- Seals the pipe through which a shot cylinder's oil drops into the machine base, up to 28 L/s during a shot.
- Datum: the top of the base's deck and the pipe's upright axis. The chromed pipe is 62.92 mm outside. It hangs through a 76 mm hole in the 25 mm deck.
- The pipe rises 125 mm when the cylinder is set higher. Its lower end is then level with the deck's top, and the joint must still be tight.
- Spanner flats on the pipe begin 122 mm above the deck in the low position and mustn't enter the seal.
- At each shot the frame stretches and moves the pipe sideways by about 0.2 mm.
- Oil must stay in, and scale and spray must stay out.
- Yearly need: 60.

The gland is a flat ring bolted on the deck. I turn it from continuous-cast ductile iron, which is oil-tight and less likely than steel to gall the chrome if the pipe ever touches it.

The bore is 64 mm, about 0.5 mm clear of the pipe all round. A close bore would turn the frame's 0.2 mm of stretch into a side push on the pipe. The seal follows that movement instead.

The raised pipe ends level with the deck, so the seal has to lie above it. Its groove, 78.5 mm across and 6.3 wide, starts 8.7 mm up. A wiper sits above it, at the mouth. Together they need the ring's 30 mm of thickness, which stays far below the pipe's flats.

An O-ring in the underside, 101 mm across, closes the joint round the deck's hole. The four M12 screws stand outside it on a 128 mm circle, so no oil can reach their threads. That makes the ring 160 mm in diameter.

The part in OpenSCAD (millimetres):

```openscad
// Outlet gland.

$fn = 192;
eps = 0.01;

CLEAR_12 = 13.5;  // ISO 273
// ISO 7425 housings: step in diameter, width; distance from the rod's mouth
SEAL_RISE = 15.5;
SEAL_W = 6.3;
SEAL_AT = 15;
// ISO 6195-A: the groove; the lip stands in a mouth that is so much over the rod
WIPER_RISE = 8;
WIPER_W = 5;
WIPER_AT = 2;
WIPER_MOUTH = 5.5;
// ISO 3601 O-rings and their grooves
CORD = 3.55;
CORD_DEPTH = 2.8;
CORD_W = 4.8;
GLAND_D = 100;
OUTLET_FLOAT = 1;
RAM_D = 63;
OUTLET_GLAND_D = 160;
OUTLET_GLAND_T = 30;
OUTLET_GLAND_SCREWS = [for (k = [0:3]) 45 + 90 * k];
OUTLET_GLAND_SCREWS_D = 128;

// A round disc with both ends chamfered, and a plain bore.
module shaft(d, h, bore, edge) {
    r = d / 2;
    rotate_extrude()
        polygon([
            [r - edge, 0], [r, edge],
            [r, h - edge], [r - edge, h],
            [bore / 2, h], [bore / 2, 0]
        ]);
}

module wiper_housing(d, mouth) {
    translate([0, 0, mouth - WIPER_AT - eps])
        cylinder(d = d + WIPER_MOUTH, h = WIPER_AT + 2 * eps);
    translate([0, 0, mouth - WIPER_AT - WIPER_W])
        cylinder(d = d + WIPER_RISE, h = WIPER_W);
}

// Housings of the wiper and the seal in a rod's bore, which runs down from its mouth.
module rod_grooves(d, mouth) {
    translate([0, 0, mouth - SEAL_AT - SEAL_W])
        cylinder(d = d + SEAL_RISE, h = SEAL_W);
    wiper_housing(d, mouth);
}

// The ring lies on the outer wall, where the pressure puts it.
module face_groove(ring) {
    translate([0, 0, -eps])
        linear_extrude(CORD_DEPTH + eps)
            difference() {
                circle(d = ring + 2 * CORD);
                circle(d = ring + 2 * (CORD - CORD_W));
            }
}

difference() {
    shaft(OUTLET_GLAND_D, OUTLET_GLAND_T, bore = RAM_D + OUTLET_FLOAT, edge = 2);
    rod_grooves(RAM_D, OUTLET_GLAND_T);
    face_groove(GLAND_D - 6);
    for (angle = OUTLET_GLAND_SCREWS)
        rotate([0, 0, angle])
            translate([OUTLET_GLAND_SCREWS_D / 2, 0, -eps])
                cylinder(d = CLEAR_12, h = OUTLET_GLAND_T + 2 * eps);
}
```
